- Job: lets a robot's first axis turn a little past half a turn either way, then passes its blow to a tube that folds.
- Datum: middle of the channel, at the underside of the guide; x toward the turning axis, y along the channel, z up.
- Channel: 46 wide, 44 deep, 532 long, greased through the guide. The guide covers it from x −23 to −9. Beyond x 35 the base stands 4 higher.
- Dog on the turning part: 44 wide, underside at z 20, about x −3 to 39 when it stands over the middle. It must be stopped with its middle 5 past the channel's middle.
- A tube at each end, on the channel's centreline: spigot 31.05 across, 140 standing out. Free travel before it meets the end: 51 each way.
- Load: 99 kN from the dog, at most 33 beside the centreline, while the tube folds by 92.
- 200 a year, in a dirty press hall.

The channel fixes the length: 2 × (266 − 51 − 140) = 150. The body is 45.6 wide and 43.6 high, which leaves 0.2 on each side and 0.4 under the guide.

The dog pushes well above the body, so jamming is the danger. It acts 48 over the middle and up to 33 beside it. The slider would lock at a friction of 150 / (2 × (48 + 33)) = 0.93, far above greased steel.

The finger is 48 wide along the channel: half of it, half the dog and the 5 overrun make the 51 of travel. It rises beside the guide to z 32, so the dog has 12 of height to push on. Above z 5 it widens to x 33, over the base, because the dog draws inward as it turns on.

At its root, 31 × 48, the finger bends with 99 kN × 26 mm, about 220 MPa, and a push beside the centreline twists it as well. That calls for 42CrMo4, and the shape is milled from one block. A bore of 31, 8 deep, takes each tube as a press fit.

CAD program (CadQuery, mm):

```python
"""Stop slider."""

import cadquery as cq

LEAD_IN = 1
TRACK_WIDE = 46
TRACK_DEEP = 44
GUIDE_FRONT = -9
GUIDE_SUNK = 4
SLIDER_LENGTH = 150
FINGER_WIDTH = 48
FINGER_FRONT = 33
FINGER_TOP = 32
CRUSH_SPIGOT = 31
CRUSH_SEAT = 8

SLIDER_SIDE, SLIDER_TOP, FINGER_REAR, FINGER_UNDER = TRACK_WIDE / 2 - 0.2, -0.4, GUIDE_FRONT + 1, GUIDE_SUNK + 1
FINGER = [
    (FINGER_REAR, SLIDER_TOP),
    (SLIDER_SIDE, SLIDER_TOP),
    (SLIDER_SIDE, FINGER_UNDER),
    (FINGER_FRONT, FINGER_UNDER),
    (FINGER_FRONT, FINGER_TOP),
    (FINGER_REAR, FINGER_TOP),
]

finger = (
    cq.Workplane("XZ")
    .polyline(FINGER)
    .close()
    .extrude(FINGER_WIDTH / 2, both=True)
    .faces(">Z")
    .edges("|Y")
    .chamfer(1)
)

slider = (
    cq.Workplane("XY", origin=(0, 0, -TRACK_DEEP))
    .rect(2 * SLIDER_SIDE, SLIDER_LENGTH)
    .extrude(TRACK_DEEP + SLIDER_TOP)
    .edges("|Z")
    .chamfer(2)
    .union(finger)
)

# A bore with its lead-in.
for end in ("<Y", ">Y"):
    slider = (
        slider.faces(end)
        .workplane(origin=(0, 0, -TRACK_DEEP / 2))
        .hole(CRUSH_SPIGOT, CRUSH_SEAT)
        .faces(end)
        .edges("%CIRCLE")
        .chamfer(LEAD_IN / 2)
    )

result = slider
```
